The landing gear of a spray drone is built like a ladder: two 20 mm tubes, 130 mm apart, joined by rungs. This part fixes one end of a lower rung to its leg. Datum: the leg's axis.

- The rung is an aluminium channel, 17 mm high inside with 1.5 mm walls. It starts 13 mm from the leg's axis and runs toward the other leg.
- An M4 screw passes through the channel's back 18.5 mm from the leg's axis, square to the plane of the ladder.
- The leg must not be drilled here.
- Someone may lift the whole machine by one rung: 82 N along the leg and 30 N across it at this end.
- It is hosed down daily and splashed with chemicals.

We need 6,000 a year.

Since the leg may not be drilled, the part must grip it. It is a split ring in PA6-GF30, 25 mm outside and 28 mm long, with two ears. The rung's own M4 screw passes through the ears, so a single screw closes the ring and holds the rung.

With friction of about 0.2, a screw pull of 400 N holds at least 2 × 0.2 × 400 = 160 N along the leg, against the 82 N asked for.

The ears are 16 mm high inside the 17 mm channel, so the rung can hardly turn on its screw. They are 9.5 mm thick together, with a 1.5 mm slit that leaves room to close.

The mould parts at mid-height. Bore and slit widen by 0.5° from there for release, and a pin cores the screw hole, so nothing is drilled afterwards.

CAD program (build123d, mm):

```python
"""Rung clamp."""

import math
from build123d import *

LEG_D = 20
RUNG_SCREW = 18.5
EAR_HALF = 4.75
FITTING_D = 25
CLEAR = {3: 3.4, 4: 4.5, 5: 5.5}
CUT = Mode.SUBTRACT
EX = Vector(1, 0, 0)
EZ = Vector(0, 0, 1)
ON_BASE = (Align.CENTER, Align.CENTER, Align.MIN)


def tan(angle):
    return math.tan(math.radians(angle))


def pin(start, way, d, length, draft=0.0, mode=Mode.ADD):
    """A round boss or hole from start along way, which narrows by the draft."""
    with Locations(Plane(start, z_dir=way)):
        if draft:
            Cone(d / 2, d / 2 - length * tan(draft), length, align=ON_BASE, mode=mode)
        else:
            Cylinder(d / 2, length, align=ON_BASE, mode=mode)


def outline(plane, points, radius=0.0):
    """A polygon on a plane, its corners rounded."""
    clockwise = sum(a[0] * b[1] - a[1] * b[0] for a, b in zip(points, points[1:] + points[:1])) < 0
    with BuildSketch(plane) as sketch:
        Polygon(*(points[::-1] if clockwise else points), align=None)
        if radius:
            fillet(sketch.vertices(), radius)
    return sketch.sketch


def rectangle(xs, ys):
    return [(xs[0], ys[0]), (xs[1], ys[0]), (xs[1], ys[1]), (xs[0], ys[1])]


with BuildPart() as part:
    pin((0, 0, 0), EZ, FITTING_D, 14, 0.75)
    extrude(outline(Plane.XY, rectangle((-EAR_HALF, EAR_HALF), (9, RUNG_SCREW + 5.5))), 8, taper=0.5)
    pin((0, 0, 0), EZ, LEG_D, 14, -0.5, CUT)
    extrude(outline(Plane.XY, rectangle((-0.75, 0.75), (5, 30))), 14, taper=-0.5, mode=CUT)
    mirror(about=Plane.XY)
    pin((-EAR_HALF, RUNG_SCREW, 0), EX, CLEAR[4], 2 * EAR_HALF, mode=CUT)

result = part.part
```
